The underside of our robot's base is open so that fitters can reach the reducer screws and the harness. Close it with a removable cover; we build 400 robots a year.

The base gives you a round recess, 286 mm in diameter and 8 mm deep from the face that stands on the floor. In its floor are sixteen M4 threads, 7.3 mm deep, on a 268 mm circle, starting 11.25 degrees from the x axis. The opening inside them is 248 mm. A seal that ends up 0.8 mm thick lies between. Nothing, screw heads included, may reach the mounting surface. The cover has to press the seal evenly between screws and stand coolant. It carries no load from the robot.

Even pressure on the seal is the real task, so the cover has to be stiff between screws that stand 52 mm apart. Mild steel, 3 mm thick, does that cheaply. It is a plain disc, laser-cut, tumbled to break the edges, and painted against coolant.

Its diameter is 284 mm, which leaves 1 mm all round in the recess, so it drops in without prying. Sixteen 4.5 mm holes take M4 button screws.

The depth adds up to 0.8 mm of seal, 3 mm of plate and 2.2 mm of screw head: 6 of the 8 mm, so 2 mm stays free above the mounting surface. A 10 mm screw then reaches 6.2 mm into the 7.3 mm threads. The disc weighs about 1.5 kg, light enough to hold up with one hand while the first screws go in.

CAD program (CadQuery, mm):

```python
"""Floor plate. z = 0 is the face on the seal, 7.2 mm in from the mounting surface; z runs toward the floor."""

import math
import cadquery as cq


def circle(pcd, count, start=0.0):
    """Places evenly spaced on a bolt circle."""
    return [polar(pcd / 2, start + 360 * k / count) for k in range(count)]


def polar(radius, angle):
    return radius * math.cos(math.radians(angle)), radius * math.sin(math.radians(angle))


CLEAR = {3: 3.4, 4: 4.5, 5: 5.5, 6: 6.6, 8: 9, 10: 11}
FLOOR_THICK = 3
FLOOR_SCREWS = circle(268, 16, 11.25)


floor = (
    cq.Workplane("XY")
    .circle(142)
    .pushPoints(FLOOR_SCREWS)
    .circle(CLEAR[4] / 2)
    .extrude(FLOOR_THICK)
)

result = floor
```
